Our spray drone's tank needs a neck to fill it through. Heights are from the outside of the tank's roof.

The tank is HDPE, 3 mm thick, with a 44 mm hole and flat roof out to 27 mm from its centre. The cap has an internal thread, 48 x 2 and 8 mm long, and a skirt that hangs 12 mm below its inner roof. Under that roof it carries a rubber ring, 48.6 mm outside, 38 inside and 2 thick, to be squeezed by 0.3 mm on your rim. People pour in 10 litres through a funnel, and the air has to leave the same way, so nothing may hang below the roof's inner face. The joint with the tank is never undone and mustn't leak crop chemicals. 200 a year.

A permanent, tight joint on an HDPE tank is best welded, and that calls for the same plastic. So the neck is HDPE, turned from rod, which at 200 a year saves a mould. Its flange, 53 mm across and 3 thick, is spin-welded on the flat roof.

A 43.8 mm pilot centres it in the hole. The spin weld melts the flange some 0.5 mm into the roof, so a 3 mm pilot, flush with the roof's inner face before welding, would hang that far into the tank and trap air around it. The pilot is therefore 2 mm long: once welded, it ends about 0.5 mm above the inner face. Rim and flange sink together, so the cap's fit stays the same. The bore is 40 mm for the funnel and the air.

The rim stands 15 mm high. With the ring squeezed, the cap's skirt then ends 1.7 mm above the flange, so the cap tightens on the rubber and never on the flange. The 48 x 2 thread takes the upper 9 mm. Below it a groove, 45 mm across and 3 high, lets the threading tool run out and still leaves a 2.5 mm wall.

CAD program (CadQuery, mm):

```python
"""Filler neck."""

import cadquery as cq

LEAD_IN = 0.5
TANK_WALL = 3
PILOT_L = TANK_WALL - 1  # the spin weld sinks it some 0.5, and it must stay above the roof's inner face
FILLER_HOLE_D = 44
NECK_FLANGE_D = 53
NECK_FLANGE_T = 3
NECK_D = 48
NECK_BORE = 40
NECK_H = 15
NECK_RELIEF_D, NECK_RELIEF_W = 45, 3


pilot, c = (FILLER_HOLE_D - 0.2) / 2, 1.3
relief = NECK_FLANGE_T + NECK_RELIEF_W
neck = (
    cq.Workplane("XZ")
    .polyline([
        (NECK_BORE / 2, -PILOT_L), (pilot - LEAD_IN, -PILOT_L), (pilot, LEAD_IN - PILOT_L), (pilot, 0), (NECK_FLANGE_D / 2, 0), (NECK_FLANGE_D / 2, NECK_FLANGE_T),
        (NECK_RELIEF_D / 2, NECK_FLANGE_T), (NECK_RELIEF_D / 2, relief), (NECK_D / 2, relief), (NECK_D / 2, NECK_H - c), (NECK_D / 2 - c, NECK_H), (NECK_BORE / 2, NECK_H)])
    .close()
    .revolve(360, (0, 0, 0), (0, 1, 0))
)

result = neck
```
